This is the last piece of a six-axis robot: it joins the wrist's reducer to whatever tool the user bolts on.

Tool side: ISO 9409-1-31.5-4-M5, so a 40 h8 rim, a 20 H7 recess, four M5 threads on 31.5 mm and a 5 H7 dowel hole on the same circle. The controller expects this face 120 mm from the wrist axis.

Reducer side: the output's face lies 106 mm from that axis. It is 50 mm in diameter, with eight M3 threads on a 40 mm circle and a 3 mm pin hole between two of them.

Room: the flange turns inside a 56.8 mm bore. From 8.5 to 26.5 mm above the output's face, and so 12.5 mm past the tool face, a slip ring leaves only 41 mm. The zero position is checked with a 3 mm gauge pin, outside the rim.

The tool pulls with 140 N, and the drive peaks at 23 N m. Tools are changed often. 150 a year.

The two distances leave 14 mm between output and tool face, and the slip ring sets the step. The body is 56 mm across up to 8 mm, and above that only the 40 mm rim continues. A 3 mm deep skirt with a 50 mm bore centres the flange on the output.

It is turned from C45 and blackened. Steel threads stand frequent tool changes, and the M5 threads run through the full 14 mm.

The M3 screws stand on a 40 mm circle, exactly at the rim's edge. Their heads therefore sink into 6 mm recesses that notch the rim and leave 4 mm of metal beneath. More than half of the rim remains, but it can centre a tool only with the slip ring off, since the ring leaves just 0.5 mm round it. With the ring on, a tool reaches the face by a neck of 40 mm at most, and a spigot in the 20 mm recess centres it. Between each screw's recess and the next M5 thread stands 2.6 mm of wall.

At 3.9 kN each, the eight screws hold 8 × 3,900 × 0.15 × 0.020 = 94 N m, four times the peak. A pin hole clocks the flange, and a 3 mm gauge hole lies on the step. The slip ring covers that hole, so the tool and then the ring must come off before the zero position can be checked.

CAD program (FreeCAD, mm):

```python
"""Tool flange. z = 0 is the face of the reducer's output, 106 mm from the wrist axis; the tool face looks along +z."""

import math
import FreeCAD as App
import Part
from FreeCAD import Vector

WRIST = 120
LEAD = 0.5
PRESS = 0.02
CLEAR = {3: 3.4, 4: 4.5, 5: 5.5, 6: 6.6, 10: 11, 12: 13.5}
DRILL_POINT = 0.3  # in diameters
PILOT = 3  # depth of the recess that centres a link on a reducer's output
MARK_D, MARK_DEPTH = 3, 2  # a pair of gauge holes on each axis lines up at its zero
OUT_Z, OUT_D, OUT_PCD, OUT_N, OUT_M = 20, 50, 40, 8, 3
J6_SEAT_Z = 86
FLANGE_OD, FLANGE_T, FLANGE_FLOOR, FLANGE_MARK_R = 56, 8, 4, 24.5
TOOL_RIM, TOOL_PCD, TOOL_RECESS, TOOL_RECESS_DEPTH, TOOL_DOWEL = 40, 31.5, 20, 6, 5  # ISO 9409-1-31.5-4-M5
Z = Vector(0, 0, 1)


def circle_of(pcd, n):
    """Points of a bolt circle; they straddle the x axis."""
    angles = [math.radians(180 / n + k * 360 / n) for k in range(n)]
    return [(pcd / 2 * math.cos(a), pcd / 2 * math.sin(a)) for a in angles]


def drill(body, normal, z, points, d, depth, pointed=False):
    """Drills holes into the face at height z that looks along normal."""
    tools = []
    for x, y in points:
        face = Vector(x, y, z)
        tool = Part.makeCylinder(d / 2, depth + 1, face + normal, -normal)
        if pointed:
            tool = tool.fuse(Part.makeCone(d / 2, 0, DRILL_POINT * d, face - normal * depth, -normal))
        tools.append(tool)
    return body.cut(tools)


def turn(profile):
    """Revolves (radius, height) points about the z axis."""
    points = [Vector(r, 0, z) for r, z in profile]
    return Part.Face(Part.makePolygon(points + points[:1])).revolve(Vector(0, 0, 0), Z, 360)


FLANGE_H = WRIST - J6_SEAT_Z - OUT_Z
OUTSIDE = [
    (FLANGE_OD / 2, -PILOT),
    (FLANGE_OD / 2, FLANGE_T - LEAD),
    (FLANGE_OD / 2 - LEAD, FLANGE_T),
    (TOOL_RIM / 2, FLANGE_T),
    (TOOL_RIM / 2, FLANGE_H - LEAD),
    (TOOL_RIM / 2 - LEAD, FLANGE_H),
]
INSIDE = [
    (OUT_D / 2 + LEAD, -PILOT),
    (OUT_D / 2, LEAD - PILOT),
    (OUT_D / 2, 0),
    (7, 0),
    (7, FLANGE_H - TOOL_RECESS_DEPTH),
    (TOOL_RECESS / 2, FLANGE_H - TOOL_RECESS_DEPTH),
    (TOOL_RECESS / 2, FLANGE_H - LEAD),
    (TOOL_RECESS / 2 + LEAD, FLANGE_H),
]


def make_tool_flange():
    flange = turn(OUTSIDE + INSIDE[::-1])

    # screws into the reducer's output, with room for their heads
    out_holes = circle_of(OUT_PCD, OUT_N)
    flange = drill(flange, Z, FLANGE_H, out_holes, 6, FLANGE_H - FLANGE_FLOOR)
    flange = drill(flange, Z, FLANGE_H, out_holes, CLEAR[3], FLANGE_H + 0.5)

    # tool screws and dowel
    flange = drill(flange, Z, FLANGE_H, circle_of(TOOL_PCD, 4), 5, FLANGE_H + 0.5)
    flange = drill(flange, Z, FLANGE_H, [(TOOL_PCD / 2, 0)], TOOL_DOWEL, FLANGE_H + 0.5)

    # hole for the dowel that clocks a link on a reducer's output
    flange = drill(flange, -Z, 0, [(-OUT_PCD / 2, 0)], OUT_M - PRESS, 5, pointed=True)

    # gauge hole
    flange = drill(flange, Z, FLANGE_T, [(FLANGE_MARK_R, 0)], MARK_D, MARK_DEPTH, pointed=True)
    return flange.removeSplitter()


result = make_tool_flange()
Part.show(result)
```
